Four levers in a switchgear panel raise and lower its safety shutters, and at the end of each a roller works in a fork on the shutter, pushing it both ways; 2000 rollers a year. Measured from the lever's face and the axis of its Ø10 steel pin, there is room for 10.2 along the pin; the fork's first plate lies 4.5 to 7.5 out, its edge 9.5 from the axis on one side, and its second plate lies 7.5 to 10.6 out, its edge 13.9 from the axis on the other side. The lever is 300 long and swings 25°, so the roller also travels 28 along the fork; the load reaches about 260 N if a shutter jams, nothing else keeps the fork from sliding off sideways, and the place is indoors and seldom greased.

The fork's two edges lie in different planes and at different distances from the axis, so the roller has two diameters. The Ø19 body carries the first plate. The Ø27 flange, 2 thick, runs against the second with 0.4 of play, so only one edge touches at a time and the roller can roll whichever way it pushes.

The flange has a second job: it stands 0.5 outside the first plate and keeps the fork from sliding off the roller.

It is turned from CuSn12 bar in one piece. Bronze runs on a steel pin with little grease and doesn't rust. The load is small: 260 N on a 10 × 10 bearing area is 2.6 MPa, so a plain bore of 10.2 does and no needle bearing is needed. At 10 wide, the roller keeps 0.2 of end play on its pin.

The part in OpenSCAD (millimetres):

```openscad
// Strut roller. Its flange keeps the strut on.

$fn = 96;

end_roller = [10.2, 19, 10];  // bore, outside, width
roller_flange = [27, 2];      // diameter, thickness
eps = 0.01;

bore = end_roller[0];
outside = end_roller[1];
width = end_roller[2];
flange_d = roller_flange[0];
thickness = roller_flange[1];

difference() {
    union() {
        cylinder(d = outside, h = width);
        translate([0, 0, width - thickness])
            cylinder(d = flange_d, h = thickness);
    }
    translate([0, 0, -eps])
        cylinder(d = bore, h = width + 2 * eps);
}
```
